- Closes, from below, the clamp that holds a drone's motor on its arm. 600 a year.
- Datum: the arm tube's axis, directly under the motor's axis. The tube is horizontal, 30 mm outside, with a 1 mm wall.
- A saddle lies on top of the tube. It is sawn from bought aluminium 6063 profile: 30 mm bore, edges starting 5 mm above the tube's axis, body 36 mm wide, and 4 mm ears out to 50 mm whose flat top is 19 mm above the axis.
- Four M4 screws come up from below at 20 mm along and 20 mm across from the datum, into the motor. Two M3 screws at 21 mm across hold the saddle while the motor is off.
- Load: 135 N of rotor lift, plus about 875 N of tension in each M4 screw.
- It hangs in water spray, and every gram counts.

The cap has to grip the same tube and take the same screws as the saddle, only upside down. So it is a 54 mm length of the saddle's own profile, turned over, and needs no die of its own.

Saddle and cap each stop 5 mm short of the tube's axis. That leaves a 10 mm gap, so the screws always squeeze the tube before the halves can meet. The metal under the tube is 4 mm thick. The M4 screws pull on the 4 mm ears only 2 mm outside the body, so the ears hardly bend.

The length leaves 7 mm beyond the M4 screws' centres. Between the screws, two 12 mm scallops a side cut 3 mm into the ears and leave three lugs, which takes off metal that carries little. After sawing, only scallops and holes remain to be machined: 4.5 mm for M4, 3.4 mm for M3. Then it is tumbled and anodised against the spray.

The model, in FreeCAD:

```python
"""Motor cap. A short length of the saddle's profile, which closes the clamp from below; three lugs a side.

The origin is the datum and x runs along the tube. The cap is drawn the saddle's way up, above the tube; in place it is turned over about x.
"""

import math

import FreeCAD as App
import Part
from FreeCAD import Vector

TUBE_D = 30
SADDLE_Z = 19
SADDLE_W = 36
EAR_W = 50
EAR_T = 4
CAP_L, MOTOR_BOLT, SADDLE_BOLT, SCALLOP_D, SCALLOP_DEPTH = 54, 20, 21, 12, 3
CLEAR = {3: 3.4, 4: 4.5, 5: 5.5, 6: 6.6, 8: 9}


def holes(d, spots, z0, z1):
    return [Part.makeCylinder(d / 2, abs(z1 - z0), Vector(x, y, min(z0, z1))) for x, y in spots]


def outline(corners, x=0):
    """A face across the tube at x, through corners (y, z) or (y, z, radius)."""
    points = [Vector(x, c[0], c[1]) for c in corners]
    bends = []  # start, middle and end of each corner
    for i, c in enumerate(corners):
        p = points[i]
        if len(c) < 3:
            bends.append((p, p, p))
            continue
        r = c[2]
        a = (points[i - 1] - p).normalize()
        b = (points[(i + 1) % len(points)] - p).normalize()
        half_angle = a.getAngle(b) / 2
        t = r / math.tan(half_angle)
        middle = p + (a + b).normalize() * (r / math.sin(half_angle) - r)
        bends.append((p + a * t, middle, p + b * t))
    edges = []
    for i, (start, middle, end) in enumerate(bends):
        edges.append(Part.LineSegment(bends[i - 1][2], start).toShape())
        if len(corners[i]) > 2:
            edges.append(Part.Arc(start, middle, end).toShape())
    return Part.Face(Part.Wire(edges))


def both(half):
    """Corners of the +u half, completed by their mirror images."""
    return half + [(-c[0], *c[1:]) for c in half[::-1]]


MOTOR_SCREWS = [(x, y) for x in (-MOTOR_BOLT, MOTOR_BOLT) for y in (-MOTOR_BOLT, MOTOR_BOLT)]
SADDLE_SCREWS = [(0, -SADDLE_BOLT), (0, SADDLE_BOLT)]  # they keep the saddle clamped while the motor is off


def saddle(length):
    section = outline(both([(15.5, 5, 0.5), (SADDLE_W / 2, 11, 2), (SADDLE_W / 2, SADDLE_Z - EAR_T), (EAR_W / 2, SADDLE_Z - EAR_T, 0.5), (EAR_W / 2, SADDLE_Z, 0.5)]), -length / 2)
    tube = Part.makeCylinder(TUBE_D / 2, length, Vector(-length / 2, 0, 0), Vector(1, 0, 0))
    return section.extrude(Vector(length, 0, 0)).cut(tube)


reach = (EAR_W + SCALLOP_D) / 2 - SCALLOP_DEPTH
cuts = holes(SCALLOP_D, both([(MOTOR_BOLT / 2, -reach), (MOTOR_BOLT / 2, reach)]), 0, SADDLE_Z)
cuts += holes(CLEAR[4], MOTOR_SCREWS, 0, SADDLE_Z)
cuts += holes(CLEAR[3], SADDLE_SCREWS, 0, SADDLE_Z)

result = saddle(CAP_L).cut(cuts)
Part.show(result)
```
